The middle of a robot's face is a separate silver piece between a green visor above and a green chin below. Three are needed a year.

Datum: the neck's axis at ear height. The visor's lower edge runs from 4 mm up at 17 mm forward to about 16 mm up at the front of the face, 85 mm forward. The visor has a notch in its middle, 22.6 mm wide and rounded at the top, 73 mm up, which the nose bridge should fill. The skull begins 17 mm forward of the axis; its underside at the nape is 33 mm below the datum. The chin's edge runs from 71 mm down at 44 mm forward to 53 mm down at 60 mm forward, and from there to 49 mm down at the front.

The styling asks for a nose and a slim link from each side of the chin toward the ear. There is no load beyond handling. The head's outer surface must run on smoothly.

Nose, bridge, jaw and links make a shape with undercuts all round, and only three are wanted a year. Sintering in nylon powder builds it in one piece without a tool. The PA12 is then filled and painted silver; as a separate piece it needs no masking against the green parts.

The mask is a shell 3 to 4 mm thick that follows the head's surface, stiff enough to handle and to glue along its edges. The nose bridge is 22 mm wide, so it has 0.3 mm of play on each side of the visor's notch, which leaves room for paint. The nose itself is solid and stands out about 9 mm.

A 7 mm round bar runs from each side of the chin up toward the ear. It stops 0.3 mm under the skull's nape, so it can't hold the mask off its seam. Inside, the bars are trimmed flush with the shell.

The model, in CadQuery:

```python
"""Face mask. It looks to -x, and z is the height above the floor: the brief's datum, the neck's axis at ear height, is at (0, 0, 1173)."""

import math
import cadquery as cq

HEAD_ROWS = [(1097, -66, -50, 10, 2.2), (1103, -76, -39, 22, 2.2), (1125, -82, -20, 38, 2.3), (1150, -81, 2, 50, 2.3), (1173, -82, 40, 58, 2.3), (1192, -85, 76, 65, 2.3),
             (1215, -87, 99, 73, 2.3), (1250, -87, 109, 76, 2.3), (1275, -81, 100, 70, 2.3), (1300, -66, 83, 57, 2.3), (1317, -47, 60, 40, 2.2), (1326, -14, 28, 16, 2)]
HEAD_ROOM_ROWS = [(1101, -64, -51, 8, 2.2), (1106, -73, -41, 19, 2.2), (1126, -79, -24, 34, 2.3), (1151, -78, -3, 46, 2.3), (1174, -79, 34, 54, 2.3), (1194, -82, 71, 61, 2.3),
                  (1216, -84, 95, 69, 2.3), (1250, -84, 105, 72, 2.3), (1274, -78, 97, 66, 2.3), (1298, -63, 80, 54, 2.3), (1314, -45, 58, 37, 2.2), (1322, -14, 28, 15, 2)]
HEAD_TAPER = 0.16
JAW_X = -17
JAW_BAR = [(-52, 17, 1108), (4, 36, 1143)]
JAW_BAR_D = 7
FACE_LINE = [(-120, 1080), (JAW_X, 1080), (JAW_X, 1177), (-60, 1184), (-120, 1196)]
CHIN_LINE = [(-120, 1080), (-44, 1080), (-44, 1102), (-60, 1120), (-120, 1130)]
NOSE_ROOT, NOSE_HALF, NOSE_TOP, NOSE_PLAY = -83, 11, 1246, 0.3
NOSE_ROWS = [(1194, 1, 5), (1203, 10, 9), (1218, 13, 9), (1232, 11, 7), (1242, 3, 4)]  # height, how far out, half width
NAPE_Z = 1140


def eased(rows, count):
    """Rows at even steps, on curves that pass through the given ones and never overshoot them."""
    steps = [math.hypot(b[0] - a[0], max(abs(v - u) for u, v in zip(a[1:4], b[1:4]))) for a, b in zip(rows, rows[1:])]
    rates = [[(v - u) / h for u, v in zip(a, b)] for a, b, h in zip(rows, rows[1:], steps)]
    slopes = [rates[0], *([2 * p * q / (p + q) if p * q > 0 else 0 for p, q in zip(a, b)] for a, b in zip(rates, rates[1:])), rates[-1]]
    out = []
    for i in range(count):
        s, k = i * sum(steps) / (count - 1), 0
        while k < len(steps) - 1 and s > steps[k]:
            s, k = s - steps[k], k + 1
        t, h = s / steps[k], steps[k]
        out.append([(1 + 2 * t) * (1 - t) ** 2 * a + t * (1 - t) ** 2 * h * p + t * t * (3 - 2 * t) * b + t * t * (t - 1) * h * q
                    for a, b, p, q in zip(rows[k], rows[k + 1], slopes[k], slopes[k + 1])])
    return out


def arch(depth, half, n, count):
    """Points (depth, across) on half a superellipse, from one side over its crown to the other."""
    out = []
    for k in range(count + 1):
        c, s = math.cos(math.pi * k / count), abs(math.sin(math.pi * k / count))
        r = (abs(c) ** n + s ** n) ** (-1 / n)
        out.append((depth * r * s, half * r * c))
    return out


def lofted(rings):
    """A solid through closed splines, one for each ring of points."""
    wires = []
    for ring in rings:
        edge = cq.Edge.makeSpline([cq.Vector(*p) for p in ring], periodic=True, parameters=list(range(len(ring) + 1)))
        wires.append(cq.Wire.assembleEdges([edge]))
    return cq.Workplane(obj=cq.Solid.makeLoft(wires))


def head_body(rows):
    """Skull, face and jaw as one solid."""
    rings = []
    for z, front, back, half, n in eased(rows, 26):
        middle = (front + back) / 2
        ring = [(middle + x, y * (1 + HEAD_TAPER * x / (back - front)), z) for x, y in arch(back - middle, half, n, count=10)[:-1] + arch(front - middle, -half, n, count=10)[:-1]]
        rings.append(ring[5:] + ring[:5])
    return lofted(rings)


def side_prism(points, half=120):
    return cq.Workplane("XZ").polyline(points).close().extrude(half, both=True)


bridge = (
    cq.Workplane("YZ", origin=(-60, 0, 0))
    .center(0, NOSE_TOP - 45)
    .slot2D(90, 2 * NOSE_HALF, 90)
    .extrude(-60)
)
face = side_prism(FACE_LINE).union(bridge)
chin = side_prism(CHIN_LINE)

chin_end, ear_end = (cq.Vector(*p) for p in JAW_BAR)
way = ear_end - chin_end
above_nape = cq.Workplane("XY", origin=(0, 0, NAPE_Z - NOSE_PLAY)).box(300, 300, 100, centered=(True, True, False))
bar = (
    cq.Workplane(cq.Plane(origin=chin_end, normal=way))
    .circle(JAW_BAR_D / 2)
    .extrude(way.Length)
    .cut(above_nape)
)
bars = bar.union(bar.mirror("XZ"))

nose = lofted([
    [(NOSE_ROOT + x, y, z) for x, y in arch(-out, half, 2, count=6)[:-1] + arch(4, -half, 2, count=6)[:-1]]
    for z, out, half in NOSE_ROWS
])

mask = (
    head_body(HEAD_ROWS)
    .union(nose)
    .intersect(face)
    .union(bars)
    .cut(head_body(HEAD_ROOM_ROWS))
    .cut(chin)
)

result = mask
```
